Near the spindle, a spin coater's aluminium floor plate must be tied to the steel side walls of the housing, at three places per machine, or 600 a year. Each tie joins the inner face of an upright 3 mm mild steel wall at its foot and lies flat on the floor, where an M4 screw comes up from below, 12 mm from the wall, into a press-in nut with a 5.4 mm shank and a 7.9 mm head. If the machine is picked up askew by its housing, one tie may carry all 15 kg, so 147 N pulls down at the screw.

The floor and the wall meet at a right angle, but a flat tab welded by its edge needs no bend. I laser-cut it from 3 mm S235, the same sheet as the wall, so the two weld well.

The pull bends the tab most at the wall. There it is 40 mm long, which gives 147 × 12 / (40 × 3² / 6) = 29 MPa, small for this steel. Away from the wall the bending fades, so the flanks lean in at 65° and the free corners are rounded to 6 mm.

The tab reaches 20 mm from the wall. That leaves 5.3 mm of metal outside the 5.4 mm hole, and 8 mm between the nut's head and the wall for the weld. The nut goes in from above, so the screw draws it into the sheet rather than out. Powder coating comes after welding, with the nut masked.

CAD program (FreeCAD, mm):

```python
"""Side lug."""

import math

import FreeCAD as App
import Part
from FreeCAD import Vector

CHEEK_T = 3  # sheet thickness, the same for tab and wall
SIDE_LUG_L, SIDE_LUG_W, SIDE_LUG_R, SIDE_LUG_FLANK, SIDE_LUG_HOLE = 40, 20, 6, 65, 12
CLINCH_HOLE = 5.4

half_bottom = SIDE_LUG_L / 2
half_top = half_bottom - SIDE_LUG_W / math.tan(math.radians(SIDE_LUG_FLANK))

outline = Part.makePolygon([
    Vector(-half_bottom, 0, 0),
    Vector(half_bottom, 0, 0),
    Vector(half_top, SIDE_LUG_W, 0),
    Vector(-half_top, SIDE_LUG_W, 0),
    Vector(-half_bottom, 0, 0),
])
lug = Part.Face(outline).extrude(Vector(0, 0, CHEEK_T))

# upright edges at the narrow end
corners = [
    e for e in lug.Edges
    if abs(e.CenterOfMass.y - SIDE_LUG_W) < 0.01
    and abs(e.CenterOfMass.z - CHEEK_T / 2) < 0.01
]
lug = lug.makeFillet(SIDE_LUG_R, corners)

hole = Part.makeCylinder(CLINCH_HOLE / 2, CHEEK_T + 2, Vector(0, SIDE_LUG_HOLE, -1))
lug = lug.cut(hole)

result = lug
Part.show(result)
```
